A laser scanner hangs at two opposite corners of a mobile robot's deck, and each needs a bracket. That makes 300 a year.

Datum: machine centre, on top of the deck.

- The deck's corner is cut away along a slant from (317, −347) to (374, −289). It has M5 threads at (325, −326) and (356, −292).
- The scanner's axis is at (365, −337.5). It hangs below, with its top face at deck height and M4 threads 14 mm along x and y either way, on the diagonal toward (379, −323.5). Its two 5 mm cables leave upward, 3 mm either side of the axis.
- A sheet cover is welded round the bracket. Its inner faces are at y −371 and x 398.5, with a corner radius of 33.5, and it ends at x 318 and y −290.
- A steering lid, 6 mm thick, lies on the deck. Toward this corner its edge is an arc of 84 mm radius about (255, −260), and the bracket must clear it.
- A knock of 200 N at the outer corner must not bend the bracket.

The scanner's top and the deck's top are level, so a flat plate does the job: laser-cut S235, 4 mm thick, which also welds to the cover.

Its outer edges follow the inside of the cover, so both weld without filler pieces and the cover is held square. On the inner side the plate overlaps the slanted deck edge by about 19 mm, with the two 5.5 mm bolt holes near the middle of that strip. It stops 2.3 mm short of the steering lid.

An upward knock acts 71 mm from the line of the bolts. Between and beside their holes 57 mm of width is left, so the stress is 200 x 71 / (57 x 4² / 6) = 93 MPa, under half of the steel's yield.

Two 4.5 mm holes take the scanner's screws. A 13 mm hole on its axis lets up both cables, which are 11 mm across together. The two deck bolts release scanner, plate and cover together.

The model, in FreeCAD:

```python
"""Scanner plate. Here z is measured from the ground, so the deck's top, the brief's datum, is at z = 338 (FLOOR)."""

import math
import FreeCAD as App
import Part
from FreeCAD import Vector

LENGTH, WIDTH, RIM = 830, 775, 15
BASE_Z = 272
BASE_T = 8
TUBE_H = 50
DECK_Z, DECK_T = BASE_Z + BASE_T + TUBE_H, 8
FLOOR = DECK_Z + DECK_T
HALF_L, HALF_W = LENGTH / 2 - RIM, WIDTH / 2 - RIM
SKIN = 1.5
CORNER = 35
CORNER_X = 318
CORNER_Y = 290
SCANNER = (HALF_L - CORNER, CORNER - HALF_W)
SCANNER_BOLTS = [(325, -326), (356, -292)]
CLEAR = {3: 3.4, 4: 4.5, 5: 5.5, 6: 6.6, 8: 9, 10: 11, 12: 13.5}


def on_z(spots, z):
    return [Vector(x, y, z) for x, y in spots]


def holes(places, d, depth):
    """Plain holes, from each place down its z."""
    return [Part.makeCylinder(d / 2, depth, place, Vector(0, 0, -1)) for place in places]


SCANNER_SCREWS = [(SCANNER[0] + s * 14, SCANNER[1] + s * 14) for s in (1, -1)]

# The rounded corner is concentric with the scanner
radius = CORNER - SKIN
middle = radius * math.sqrt(0.5)
start, mid, end = on_z([
    (SCANNER[0], SKIN - HALF_W),
    (SCANNER[0] + middle, SCANNER[1] - middle),
    (HALF_L - SKIN, SCANNER[1]),
], FLOOR)
corner = Part.Arc(start, mid, end).toShape()
sides = Part.makePolygon([end] + on_z([
    (HALF_L - SKIN, -CORNER_Y),
    (372, -CORNER_Y),
    (356, -281),
    (315, -322),
    (CORNER_X, -345),
    (CORNER_X, SKIN - HALF_W),
], FLOOR) + [start])
plate = Part.Face(Part.Wire([corner] + sides.Edges)).extrude(Vector(0, 0, 4))

result = plate.cut(
    holes(on_z(SCANNER_BOLTS, FLOOR + 4), CLEAR[5], 4)
    + holes(on_z(SCANNER_SCREWS, FLOOR + 4), CLEAR[4], 4)
    + holes(on_z([SCANNER], FLOOR + 4), 13, 4)
)
Part.show(result)
```
